A micro servo is closed from below by this cover, which also keeps motor and circuit board in place. Sizes in mm from the centre of the seam with the case above; x toward the lead, z up.
- Case rim 23×12. Its board room, x=−1.6 to 10.6 and 10.2 wide, is open for locating the cover.
- Motor at x=−6.6, 8 (along x) by 10; rear face z=−2.1, with a 3 mm bush and two tags (y=±2.4) down to z=−2.6. It must not drop.
- Board underside at z=0, x=−1.45 to 10.45, 9.9 wide, notched at its corners; solder points reach z=−0.8. Support its edges. Two 0.5 mm wires run from the motor tags to it.
- Four screws at x=±10.2, y=±4.7: shank 1.2×17, head 2.2×0.6, tips at z=14.2. Heads must not stand out.
- Rubber lead sleeve, 4.3×2.2, centred at z=−0.5 in the +x end, to be gripped.
- Nothing below z=−5.8.
- 300,000 a year.

The motor's bush sets the depth: 0.1 mm of air and a 0.9 mm floor below it put the underside at z=−3.6. One PA6 moulding then does all the holding.

The screw length puts the head seats 0.8 mm above the underside, so each corner has a 2.8 mm relief that hides the 0.6 mm head. The floor steps up over these reliefs. At the motor's end the steps stop 0.1 mm short of the motor's rear face and keep it from dropping.

Ribs on the side walls end 0.1 mm under the board, so they hold it without forcing it when the screws close. Four tapered tongues, 0.8 mm high, enter the corners of the board room and locate the cover. The notch at the lead's end bottoms at z=−1.5, 0.1 mm above the sleeve's free underside, and that squeeze grips the lead.

CAD program (build123d, mm):

```python
"""Bottom cover. Z runs up from its underside, so the seam, which is z = 0 in the brief, lies at 3.6 here."""

import math
from collections import namedtuple
from build123d import *

LENGTH, WIDTH, CORNER_R = 23, 12, 0.6  # at the lower seam, where the case is widest
DRAFT, WALL, EDGE_R, ROOM_R = 0.5, 0.9, 0.15, 0.3
LOWER_SEAM = 3.6
ROOM_X, ROOM_Y = LENGTH / 2 - WALL, WIDTH / 2 - WALL
PIN_X = -1.4
LEAD_IN, FLARE = 0.3, 0.15  # the depth of a lead-in, and its width where a wall is too thin for 45 degrees
SLIP = 0.1
PLAY = 0.05
SNUG = 0.02
SEAT_FLOAT = 0.1
PIT_D = 1.9
GATE_D = 0.6
PANEL_DEPTH = 0.1
SCREW_X = 10.2
SCREW_Y = 4.7
RELIEF = 2.8
RELIEF_DEPTH = 0.8
RELIEF_R = 1
CLEAR_D = 1.3
GROOVE_W = 1.5
BOSS_R = 1.3
RIB_XS, RIB_T, RIB_Y, RIB_GROWTH = (2.5, 6), 0.9, 4.3, 0.2  # the board's edges lie between ribs of both case parts
TONGUE_L, TONGUE_H, TONGUE_TAPER = 1, 0.8, 5  # four tongues locate the bottom cover
Teeth = namedtuple("Teeth", "module count pressure_angle shift tip_r root_r")
MOTOR_PINION, WHEEL_1 = Teeth(0.2, 8, 25, 0.4, 1.05, 0.61), Teeth(0.2, 44, 25, -0.4, 4.54, 4.1)
MOTOR_X = PIN_X - MOTOR_PINION.module * (MOTOR_PINION.count + WHEEL_1.count) / 2
MOTOR_D, MOTOR_FLATS, CAN_L, CAP_L, MOTOR_GAP = 10, 8, 9.6, 1.5, 0.1
MOTOR_FACE = 12.6  # the motor's front, which bears on a deck in the case above
MOTOR_REAR = MOTOR_FACE - CAN_L - CAP_L
PARTITION_X = MOTOR_X + MOTOR_FLATS / 2 + MOTOR_GAP + WALL  # its face toward the board
CORE_OD = 1
LEAD_Z = LOWER_SEAM - CORE_OD / 2
WAIST_W = 4.3
WAIST_H = 2.2
WAIST_SQUEEZE = 0.2
UP = (Align.CENTER, Align.CENTER, Align.MIN)
DOWN = (Align.CENTER, Align.CENTER, Align.MAX)


def level(z):
    return Plane.XY.offset(z)


def inset(z):
    """How far the drafted walls have drawn in at height z."""
    return abs(z - LOWER_SEAM) * math.tan(math.radians(DRAFT))


def drafted(sketch, start, end, angle=DRAFT, end_r=0):
    """The sketch, extruded from height start to height end, narrowing on the way, and rounded there by end_r."""
    neutral, solids = Plane((0, 0, start), z_dir=(0, 0, end - start)), []
    for face in sketch.faces():
        prism = Solid.extrude(Pos(0, 0, start) * face, (0, 0, end - start))
        prism = prism.draft([f for f in prism.faces() if abs(f.normal_at().Z) < 0.5], neutral, angle)
        solids.append(prism.fillet(end_r, prism.faces().sort_by(Axis(neutral.origin, neutral.z_dir))[-1].edges()) if end_r else prism)
    return solids


def lead_in(sketch, z, inward):
    """What a pocket's mouth at height z is flared by; the pocket lies above it if inward is 1, below if -1."""
    wider = offset(sketch, FLARE, mode=Mode.PRIVATE)
    return drafted(wider, z, z + inward * 1.5 * LEAD_IN, math.degrees(math.atan2(FLARE, LEAD_IN)))


def funnel(d, inward):
    """The same for a round hole, at the locations that are in force."""
    if inward > 0:
        return Cone(d / 2 + FLARE, d / 2, LEAD_IN, align=UP, mode=Mode.SUBTRACT)
    return Cone(d / 2, d / 2 + FLARE, LEAD_IN, align=DOWN, mode=Mode.SUBTRACT)


def outline_sketch(z):
    """The case's outline at height z."""
    with BuildSketch() as outline:
        RectangleRounded(LENGTH - 2 * inset(z), WIDTH - 2 * inset(z), CORNER_R - inset(z))
    return outline.sketch


def corner_sketch(reach, radius):
    """Four squares that reach in from the case's corners."""
    with BuildSketch() as corners:
        with GridLocations(LENGTH, WIDTH, 2, 2):
            RectangleRounded(2 * reach, 2 * reach, radius)
    return corners.sketch


def inside_sketch(less=0):
    """What the walls and the four screw bosses leave free."""
    with BuildSketch() as inside:
        Rectangle(2 * (ROOM_X - less), 2 * (ROOM_Y - less))
        add(corner_sketch(LENGTH / 2 - SCREW_X + BOSS_R + less, BOSS_R), mode=Mode.SUBTRACT)
        fillet([v for v in inside.vertices() if abs(v.X) > SCREW_X + PLAY or abs(v.Y) > SCREW_Y + PLAY], ROOM_R)
    return inside.sketch


def motor_sketch(more=0):
    """The flat-sided section of the motor."""
    with BuildSketch() as section:
        Circle(MOTOR_D / 2 + more)
        Rectangle(MOTOR_FLATS + 2 * more, WIDTH, mode=Mode.INTERSECT)
    return section.sketch


def lower_room_sketch():
    """Motor pocket and board room at the lower seam, as one. Beside the motor the screws lie in open grooves."""
    with BuildSketch() as room:
        add(inside_sketch())
        with Locations((MOTOR_X, 0)):
            Rectangle(LENGTH, WIDTH, align=(Align.MAX, Align.CENTER), mode=Mode.SUBTRACT)
            add(motor_sketch(MOTOR_GAP))
        for y in (-SCREW_Y, SCREW_Y):
            SlotCenterPoint(((MOTOR_X - SCREW_X) / 2, y / 2), (-SCREW_X, y), GROOVE_W)
        on_round = [v for v in room.vertices() if math.isclose(math.hypot(v.X - MOTOR_X, v.Y), MOTOR_D / 2 + MOTOR_GAP, abs_tol=SNUG)]
        fillet([v for v in on_round if v.X < MOTOR_X - PLAY], ROOM_R)
    return room.sketch


def lead_notch():
    """Both case parts close on the grommet's waist, which then grips the lead."""
    with Locations((ROOM_X + WALL / 2, 0, LEAD_Z)):
        return Box(2 * WALL, WAIST_W, WAIST_H - WAIST_SQUEEZE, mode=Mode.SUBTRACT)


def rib_sketch(xs, thick):
    """Ribs that stand out of both side walls."""
    with BuildSketch() as ribs:
        with Locations(*((x, side * (RIB_Y + WALL / 2)) for x in xs for side in (-1, 1))):
            Rectangle(thick, WALL + RIB_GROWTH)
    return ribs.sketch


tongue_xs = (PARTITION_X + (SLIP + TONGUE_L) / 2, SCREW_X - BOSS_R - (SLIP + TONGUE_L) / 2)
with BuildPart() as cover:
    add(drafted(outline_sketch(LOWER_SEAM), LOWER_SEAM, 0))
    fillet(cover.faces().sort_by(Axis.Z)[0].edges(), EDGE_R)
    room = lower_room_sketch()
    add(drafted(room, LOWER_SEAM, WALL) + lead_in(room, LOWER_SEAM, -1), mode=Mode.SUBTRACT)
    with BuildSketch(level(WALL)):  # the floor steps up over the reliefs; two of these steps keep the motor in
        add(corner_sketch(RELIEF + RELIEF_DEPTH, BOSS_R))
        Rectangle(LENGTH - WALL, WIDTH - WALL, mode=Mode.INTERSECT)
    extrude(amount=MOTOR_REAR - SEAT_FLOAT - WALL)
    with BuildSketch():  # reliefs for the screw heads
        add(corner_sketch(RELIEF, RELIEF_R))
    extrude(amount=RELIEF_DEPTH, mode=Mode.SUBTRACT)
    add(drafted(rib_sketch(RIB_XS, RIB_T), WALL, LOWER_SEAM - SEAT_FLOAT))  # under the board
    add(drafted(rib_sketch(tongue_xs, TONGUE_L + 2 * RIB_GROWTH), WALL, LOWER_SEAM))
    with BuildSketch(mode=Mode.PRIVATE) as tongues:  # they enter the corners of the board room
        with Locations(*((x, side * (RIB_Y + ROOM_Y - SLIP / 2) / 2) for x in tongue_xs for side in (-1, 1))):
            RectangleRounded(TONGUE_L, ROOM_Y - RIB_Y - SLIP / 2, ROOM_R)
    add(drafted(tongues.sketch, LOWER_SEAM, LOWER_SEAM + TONGUE_H, TONGUE_TAPER))
    lead_notch()
    with Locations(level(RELIEF_DEPTH)), GridLocations(2 * SCREW_X, 2 * SCREW_Y, 2, 2):
        Cylinder(CLEAR_D / 2, LOWER_SEAM, align=UP, mode=Mode.SUBTRACT)
        funnel(CLEAR_D, 1)
    with BuildSketch():  # pit round the gate's stub
        Circle(PIT_D / 2)
        Circle(GATE_D / 2, mode=Mode.SUBTRACT)
    extrude(amount=PANEL_DEPTH, mode=Mode.SUBTRACT)

result = cover.part
```
